Two gears of an RC servo turn on one fixed pin, and this bush holds the pin's foot in a thin aluminium deck. The lower gear also rests on it. Heights in mm from the deck's surface.

- Seat in the deck: 3.6 H7, 1.2 deep, with a 2.2 hole on through the last 0.3.
- Pin: hardened, 1.99 diameter, pushed in from above after the bush and held for good.
- Lower gear: its end face runs at +0.2, at up to about 6,000 rpm, in grease. Its bore is 2.03, and the wheel on it must not touch the deck.
- Side load from the pin: about 200 N at stall.
- 1,500 a year.

A hardened gear spinning on bare aluminium would wear it, so the bush gives it a brass face. C360 turns cleanly from bar at this size.

It is 1.4 mm long: it fills the 1.2 mm seat and stands 0.2 mm proud, which sets the gear's height and keeps the wheel off the deck.

Outside it is 3.62 mm, nominally 0.02 mm tight in the seat, with a small taper at the lower end to lead it in. Pressing closes the hole a little, by about 0.01 mm, so the hole is made 1.98 mm and ends about 0.02 mm tight on the pin. The upper mouth has a 0.2 mm chamfer where the pin enters.

Below that chamfer 1.2 mm of hole is left, so at stall the pin bears on it with 200 / (1.99 × 1.2) = 84 MPa, which the brass can take.

The model, in CadQuery:

```python
"""Deck bush, drawn upside down: z = 0 is the face under the gear, 0.2 above the deck, and z runs down into the seat."""

import cadquery as cq

EDGE_BREAK, FINE_BREAK = 0.2, 0.1  # sizes for chamfers and tapers
PRESS = 0.02
PIN_TIGHT_D = 1.98
BUSH_SEAT_D, DECK_BUSH_L = 3.6, 1.4

hole = PIN_TIGHT_D
length = DECK_BUSH_L
outside = (BUSH_SEAT_D + PRESS) / 2

result = (
    cq.Workplane("XZ")
    .polyline(
        [
            (hole / 2 + EDGE_BREAK, 0),
            (outside, 0),
            (outside, length - EDGE_BREAK),
            (outside - FINE_BREAK, length),
            (hole / 2, length),
            (hole / 2, EDGE_BREAK),
        ]
    )
    .close()
    .revolve(360, (0, 0), (0, 1))
)
```
